Design the screw cap for a filling opening of a 50-litre pesticide tank on a drone. The operator opens it many times a day in wet gloves.

Datum: the neck's rim, with depths downward.
- The neck has an external thread M112 × 4 from 12 to 24 mm depth. Above it the neck is 106 mm across; a shoulder begins at 30 mm.
- An O-ring, 95 mm inside and 3 mm thick, lies in the rim's upper face. The cap must press it evenly.
- A bought vent valve pushes into a 12 mm hole in a 3 mm wall. It lets air in as the pumps draw.
- Sloshing liquid presses from inside with up to 0.1 bar.
- Contact with pesticides, disinfectants and sun.
- 1,000 a year.

Polypropylene stands up to the chemicals and is cheap to mould. Plain polypropylene turns brittle in the sun, so the cap needs a UV-stabilised black grade, with 2 to 2.5% of carbon black. A mould with an unscrewing core would be dear for 1,000 caps a year, so the cap is moulded on a plain core and the thread is cut on a lathe afterwards.

The skirt is 118 mm across at its mouth, which leaves 3 mm of wall outside the thread there. It narrows upward, and leaves 2.45 mm at the thread's upper end. It reaches 29 mm below the rim and stops 1 mm above the neck's shoulder, so the cap always closes on the O-ring first. The thread is 22 mm long and covers the neck's whole thread.

The top is 3 mm thick, as the vent valve needs, with its 12 mm hole in the middle. At 0.1 bar a plate of this size, held at its edge, sees 0.75 × 0.01 × 53.7² / 3² = 2.4 MPa; the edge of the hole sees about 3.4 MPa, which is still little.

For wet gloves there are four groups of three ribs round the skirt, and four 5 mm knobs on top. The knobs are 4.5 mm thick on a 3 mm top and stand right over the O-ring, so the plastic sinks under them by up to a few tenths of a millimetre, and the face as moulded wouldn't press the ring evenly. The top is therefore moulded 3.5 mm thick, and its underside is faced to 3 mm on the lathe, in the same clamping as the thread. That takes the sink marks off, and leaves the face square to the thread. The model shows the finished cap, with its top 3 mm thick.

CAD program (FreeCAD, mm):

```python
"""Tank cap. z = 0 is the top's outer face, with z upward; the neck's rim lies at z = -3, and the skirt ends at z = -32."""

import math

import FreeCAD as App
import Part
from FreeCAD import Vector

CAP_D = 118
CAP_H = 32
CAP_TOP = 3  # as finished: moulded 3.5 thick, then faced underneath in the same clamping as the thread
NECK_THREAD = 112


def rounded_rectangle(length, width, radius, z):
    """A wire centred on the z axis, with its length along x."""
    x, y = length / 2, width / 2
    a, b = x - radius, y - radius
    c = radius * math.sqrt(0.5)
    return Part.Wire([
        Part.LineSegment(Vector(-a, -y, z), Vector(a, -y, z)).toShape(),
        Part.Arc(Vector(a, -y, z), Vector(a + c, -b - c, z), Vector(x, -b, z)).toShape(),
        Part.LineSegment(Vector(x, -b, z), Vector(x, b, z)).toShape(),
        Part.Arc(Vector(x, b, z), Vector(a + c, b + c, z), Vector(a, y, z)).toShape(),
        Part.LineSegment(Vector(a, y, z), Vector(-a, y, z)).toShape(),
        Part.Arc(Vector(-a, y, z), Vector(-a - c, b + c, z), Vector(-x, b, z)).toShape(),
        Part.LineSegment(Vector(-x, b, z), Vector(-x, -b, z)).toShape(),
        Part.Arc(Vector(-x, -b, z), Vector(-a - c, -b - c, z), Vector(-a, -y, z)).toShape(),
    ])


def slot(length, width, z):
    """A wire with round ends, centred on the z axis, with its overall length along x."""
    x, y = length / 2, width / 2
    a = x - y
    return Part.Wire([
        Part.LineSegment(Vector(-a, -y, z), Vector(a, -y, z)).toShape(),
        Part.Arc(Vector(a, -y, z), Vector(x, 0, z), Vector(a, y, z)).toShape(),
        Part.LineSegment(Vector(a, y, z), Vector(-a, y, z)).toShape(),
        Part.Arc(Vector(-a, y, z), Vector(-x, 0, z), Vector(-a, -y, z)).toShape(),
    ])


def cap_form():
    """The cap's outside: four grip lugs round the skirt, four knobs on top."""
    r = CAP_D / 2
    body = Part.makeCone(r, r - 0.8, CAP_H, Vector(0, 0, -CAP_H))
    body = body.makeFillet(3, [e for e in body.Edges if e.BoundBox.ZMin > -1])

    height = CAP_H - 4
    inset = height * math.tan(math.radians(1))
    rib = Part.makeLoft([
        rounded_rectangle(5, 3.6, 1, -CAP_H),
        rounded_rectangle(5 - 2 * inset, 3.6 - 2 * inset, 1 - inset, -CAP_H + height),
    ], True, True)

    inset = 5 * math.tan(math.radians(5))
    knob = Part.makeLoft([slot(16, 4.5, 0), slot(16 - 2 * inset, 4.5 - 2 * inset, 5)], True, True)

    grips = []
    for angle in (0, 90, 180, 270):
        for y in (-6.2, 0, 6.2):  # each lug is three ribs
            grips.append(rib.translated(Vector(r - 0.2, y, 0)).rotated(Vector(0, 0, 0), Vector(0, 0, 1), angle))
        grips.append(knob.translated(Vector(r - 12, 0, 0)).rotated(Vector(0, 0, 0), Vector(0, 0, 1), angle + 45))
    return body.multiFuse(grips).removeSplitter()


CAP_VENT, CAP_THREAD_L, CAP_CORE = 12, 22, 107.3

part = cap_form()
for d, depth in ((NECK_THREAD, CAP_THREAD_L), (CAP_CORE, CAP_H - CAP_TOP), (CAP_VENT, CAP_H)):
    part = part.cut(Part.makeCylinder(d / 2, depth, Vector(0, 0, -CAP_H)))

result = part.removeSplitter()
Part.show(result)
```
